Four quadcopter arms meet at the centre of the frame, each held by a single bolt, and this piece stops them from swinging about those bolts. With the centre as datum, the bolts stand at (±18, ±16.5). Each arm root fills one quadrant, out to about x = 10 and y = 11 along the lines where they meet, and will be notched to suit the piece with 0.05 mm of play. The arms are 4 mm thick and are clamped between two flat plates that must press on the arms alone. A 50 N sideways knock at a motor, 64 mm from its bolt, is 3.2 N m; on a flank about 12 mm from the bolt that becomes roughly 270 N. One is needed per craft, 1,000 a year.

A plain round peg would share load with the roots but give each arm only a small curved face. A cross puts a bar between every pair of neighbours. The bars are 4 mm wide, 14 mm long one way and 12 mm the other, and stay inside the faces where the roots meet.

The 270 N spreads over about 5 mm of projected flank, 3.5 mm high: 15 MPa, well within carbon-fibre epoxy laminate, which stands several hundred. The thickness is 3.5 mm because the arms are 4 mm; the half millimetre left over keeps the clamp off the key even when both sheets vary.

It is routed from 3.5 mm carbon-fibre epoxy sheet, T700 with twill faces, the same laminate as the arms and plates and no weaker one. The bar ends are full rounds of 2 mm radius and the inner corners have 1.5 mm, so a cutter of up to 3 mm goes round the whole outline. With no holes and two equal faces, it can go in either way up.

CAD program (CadQuery, mm):

```python
"""Arm key."""

import cadquery as cq

KEY_T = 3.5
KEY_LENGTH = 14
KEY_SPAN = 10
KEY_BAR = 4
KEY_FILLET = 1.5


key = (
    cq.Workplane("XY")
    .slot2D(KEY_LENGTH, KEY_BAR, 90)
    .extrude(KEY_T)
    .union(cq.Workplane("XY").slot2D(KEY_SPAN + 2, KEY_BAR).extrude(KEY_T))
)

# the four inner corners where the bars cross
key = (
    key.edges("|Z")
    .filter(
        lambda e: abs(abs(e.Center().x) - KEY_BAR / 2) < 0.01
        and abs(abs(e.Center().y) - KEY_BAR / 2) < 0.01
    )
    .fillet(KEY_FILLET)
)

result = key
```
